Two push-in tube cartridges sit one above the other in each valve base, and one piece must keep both in. It goes in from above by hand, stays in by itself, and is pulled out with the valve off. Yearly need: 70,000.

Datum: base centreline, front face (y) and floor (z). The cartridges are 19.9 across, in 20 mm bores at z 14 and 41. Each has a groove at y 17.5, 1.3 wide, down to 16 diameter. The base has a slot at the same y, 1.5 wide: open from 7.5 to 12.5 mm either side of the centreline over the full height, and right across from z 52 to the deck at z 57.

Air at 7 bar pushes each cartridge forward with 180 N. With the valve on, its underside slopes from z 65 at y 14.5 to z 57.8 at y 19; ahead of that the space is free. Expect dust and splashes.

A fork astride both grooves holds two cartridges with one piece. I blank it from 1 mm 304 strip, which resists splashes and slides in the 1.3 groove and the 1.5 slot.

The legs stand 16.2 apart, just clear of the 16 mm groove floors, and overlap each cartridge's shoulder by 1.85 mm a side. That is about 29 mm² in all, so 180 N presses with 6 MPa. The legs are 3 mm wide, so at the bore's widest point 1.1 mm of each still lies behind solid metal.

Near its foot each leg has a 0.5 mm barb. It springs out 0.4 mm to pass a groove and closes below the widest part of the lower groove, so the clip cannot drop out. The crown fits the cross slot above z 52.

A 10 mm tab is bent forward over the deck, with an inside radius of one thickness. It ends at y 12.5, 0.4 mm above the deck. That is too low for a finger, but a small screwdriver with a 0.4 mm blade can be worked in and lift it, as the clip rises 0.2 mm before its barbs touch.

The model, in CadQuery:

```python
"""Clip. A fork astride both cartridges of a station; it snaps under the lower one, and has a tab to pull it by.

x and z are the base's; y = 0 is the middle of the clip's thickness, 17.5 behind the base's front face.
"""

import cadquery as cq

DECK = 57
OUTLET_Z = (41, 14)
CLIP_Y = 17.5
CLIP_GAP = 16
CLIP_SEAT = 52
CLIP_T, CLIP_LEG, CLIP_TAB, CLIP_FOOT, CLIP_NOSE = 1, 3, 10, 7, 12.5
BARB = 0.5

CLIP_BEND, LEG_X = DECK - 0.6, CLIP_GAP / 2 + 0.1
CLIP_SIDE = [(LEG_X, CLIP_SEAT, 0.5), (LEG_X, OUTLET_Z[1] - 1.5, 0), (LEG_X - BARB, OUTLET_Z[1] - 2.7, 0.5), (LEG_X + 0.3, CLIP_FOOT, 0.5),
             (LEG_X + CLIP_LEG, CLIP_FOOT, 1), (LEG_X + CLIP_LEG, CLIP_BEND - 1.2, 1), (CLIP_TAB / 2, CLIP_BEND - 1.2, 0.5), (CLIP_TAB / 2, CLIP_BEND, 0)]
CLIP_OUTLINE = [(s * x, z, r) for s in (1, -1) for x, z, r in CLIP_SIDE[::s]]

back, front, top, nose = CLIP_T / 2, -CLIP_T / 2, CLIP_BEND + 2 * CLIP_T, CLIP_NOSE - CLIP_Y

fork = (
    cq.Workplane("XZ", origin=(0, back, 0))
    .polyline([(x, z) for x, z, r in CLIP_OUTLINE])
    .close()
    .extrude(CLIP_T)
)
for x, z, r in CLIP_OUTLINE:
    if r:
        fork = fork.edges("|Y").edges(cq.selectors.NearestToPointSelector((x, 0, z))).fillet(r)

tab = (
    cq.Workplane("YZ", origin=(-CLIP_TAB / 2, 0, 0))
    .polyline([(back, CLIP_BEND - 1), (back, top), (nose, top), (nose, top - CLIP_T),
               (front, top - CLIP_T), (front, CLIP_BEND - 1)])
    .close()
    .extrude(CLIP_TAB)
)
for y, z, r in [(back, top, 2 * CLIP_T), (front, top - CLIP_T, CLIP_T)]:
    tab = tab.edges("|X").edges(cq.selectors.NearestToPointSelector((0, y, z))).fillet(r)

result = fork.union(tab)
```
